Cleaners carry bottles, cloths and gloves with them. On this floor scrubber, an open carrier for about 5 kg of them stands loose on the lid and lifts off with one hand.

What it must fit:

- A recess in the lid, 268 × 386 mm with 15 mm corner radii, about 6 mm deep at its corners, where it is shallowest. The carrier must not slide out while the machine is moving.
- A round hand grip, 20 mm thick and 79 mm long, running lengthwise over the middle on a steel pin 6 mm thick and 120 mm long.
- Room for a gloved hand under the grip.

Bottles should stay upright when some are missing. Expect drips of detergent. The maker needs 1,500 a year and wants no assembly beyond the grip and its pin.

One polypropylene moulding with 2.5 mm walls forms the box, its dividers and the grip's posts. The material resists detergent and takes knocks.

The foot measures about 265 × 383 mm and drops into the recess with some 1.4 mm of play on each side. The walls lean out 1 to 1.2° for the mould, and the upper 35 mm step outward to a rim 275 mm wide.

A hollow ridge runs the length of the floor and a lower one crosses it. They make four bays that keep bottles upright, and they stiffen the floor. Both are open below, so the walls stay even and the core pulls straight out.

Two hollow posts rise from the long ridge to 176 mm, about 120 mm apart at the grip. The pin's 6 mm hole is 165 mm up, which leaves 67 mm for a hand between grip and ridge.

The hand's breadth sets the posts' spacing. A large hand in a glove is about 110 mm broad, so posts set close to the 79 mm grip would leave a gap some 30 mm too short, which takes only three fingers. The wider gap needs a grip 119 mm long, and I have asked its designer for that.

The pin must be longer too. Its ends would lie 60 mm from the middle, just where the posts' inner walls begin, so a 120 mm pin would hold in none of them. I have asked for one of 166 mm, cut to length. It passes through the two inner walls, each about 2.6 mm thick, and reaches some 2 mm into the outer ones, so all four hold it. The model below doesn't include the grip or the pin.

The part in FreeCAD (millimetres):

```python
"""Caddy."""

import math
import FreeCAD as App
import Part
from FreeCAD import Vector

CADDY_L = 392
CADDY_W = 274
CADDY_H = 122
CADDY_BAND = 35
CADDY_WALL = 2.5
CADDY_TUNNEL, CADDY_NOTCH, POST_SPAN, POST_W, POST_TOP, GRIP_D = (78, 64), (36, 22, 62), (60, 94), (62, 24), 176, 20  # a gloved hand fits between the posts
GRIP_Z = POST_TOP - GRIP_D / 2 - 1


def tan(a):
    return math.tan(math.radians(a))


def outline(points, grow=0.0, z=0.0):
    """A wire at height z from counterclockwise convex corners (u, v) or (u, v, radius), grown all round."""
    spots = [Vector(p[0], p[1], z) for p in points]
    corners = []
    for k, spot in enumerate(spots):
        a = (spot - spots[k - 1]).normalize()
        b = (spots[(k + 1) % len(spots)] - spot).normalize()
        p = spot + Vector(a.y + b.y, -a.x - b.x, 0) * (grow / (1 + a.dot(b)))
        if len(points[k]) > 2:
            r = points[k][2] + grow
            half = a.getAngle(b) / 2
            reach = r * math.tan(half)
            middle = p + (b - a).normalize() * (r * (1 / math.cos(half) - 1))
            corners.append((p - a * reach, middle, p + b * reach))
        else:
            corners.append((p,))
    edges = []
    for c, d in zip(corners, corners[1:] + corners[:1]):
        if len(c) > 1:
            edges.append(Part.Arc(*c).toShape())
        edges.append(Part.LineSegment(c[-1], d[0]).toShape())
    return Part.Wire(edges)


def box_corners(u0, u1, v0, v1, r):
    return [(u0, v0, r), (u1, v0, r), (u1, v1, r), (u0, v1, r)]


SIDES = (1, -1)


def caddy_cores(w):
    """What the core leaves hollow from below: the tunnel, the notches and the two posts, grown by w."""
    roof, (wide, narrow), (notch, slit, high) = CADDY_H - CADDY_BAND, CADDY_TUNNEL, CADDY_NOTCH

    def block(x, y0, y1, z, r=3):
        return outline(box_corners(-x / 2, x / 2, y0, y1, r), w, z)

    tunnel = Part.Face(outline([(-wide / 2, -5), (wide / 2, -5), (narrow / 2, roof - 2, 3), (-narrow / 2, roof - 2, 3)], w))
    tunnel.Placement = App.Placement(Vector(0, -CADDY_L, 0), App.Rotation(Vector(1, 0, 0), 90))
    tunnel = tunnel.extrude(Vector(0, 2 * CADDY_L, 0))

    notches = Part.Face(outline([(-notch / 2, -5), (notch / 2, -5), (slit / 2, high, 4), (-slit / 2, high, 4)], w))
    notches.Placement = App.Placement(Vector(-CADDY_W, 0, 0), App.Rotation(Vector(1, 1, 1), 120))
    notches = notches.extrude(Vector(2 * CADDY_W, 0, 0))

    posts = []
    for side in SIDES:
        foot = sorted((side * (POST_SPAN[0] - 1), side * (POST_SPAN[1] + 4)))
        head = sorted((side * (POST_SPAN[0] + 3), side * (POST_SPAN[0] + 19)))
        posts.append(Part.makeLoft([
            block(POST_W[0] - 2 * CADDY_WALL - 1, *foot, roof - 6),
            block(POST_W[1] - 2 * CADDY_WALL, *head, POST_TOP - CADDY_WALL + w),
        ], True, True))
    return tunnel.multiFuse([notches] + posts).removeSplitter()


def caddy_moulding():
    w, step = CADDY_WALL, CADDY_H - CADDY_BAND
    plan = box_corners(-CADDY_W / 2, CADDY_W / 2, -CADDY_L / 2, CADDY_L / 2, 16)

    def drafted(grow, top, bottom, taper):
        """The plan, grown at the top and narrowing down to the bottom."""
        low = outline(plan, grow - (top - bottom) * tan(taper), bottom)
        return Part.makeLoft([low, outline(plan, grow, top)], True, True)

    caddy = drafted(-2.6, step, 0, 1.2)
    caddy = caddy.fuse(drafted(-1, CADDY_H, step, 1)).removeSplitter()
    caddy = caddy.fuse(drafted(0.6, CADDY_H, CADDY_H - 2, 2)).removeSplitter()
    caddy = caddy.cut(drafted(-2.6 - w, step + 2, w, 1.2))
    caddy = caddy.cut(drafted(-1 - w, CADDY_H, step + 2, 1)).removeSplitter()

    core = drafted(-3.4, step + 1.5, 0, 1.2)
    core = core.fuse(Part.makeBox(100, 200, POST_TOP + 1 - (step - 10), Vector(-50, -100, step - 10))).removeSplitter()
    core = core.common(caddy_cores(w)).removeSplitter()

    caddy = caddy.fuse(core).removeSplitter()
    return caddy.cut(caddy_cores(0)).removeSplitter()


caddy = caddy_moulding()
grip_hole = Part.makeCylinder(6 / 2, 2 * POST_SPAN[1], Vector(0, -POST_SPAN[1], GRIP_Z), Vector(0, 1, 0))

result = caddy.cut(grip_hole).removeSplitter()
Part.show(result)
```
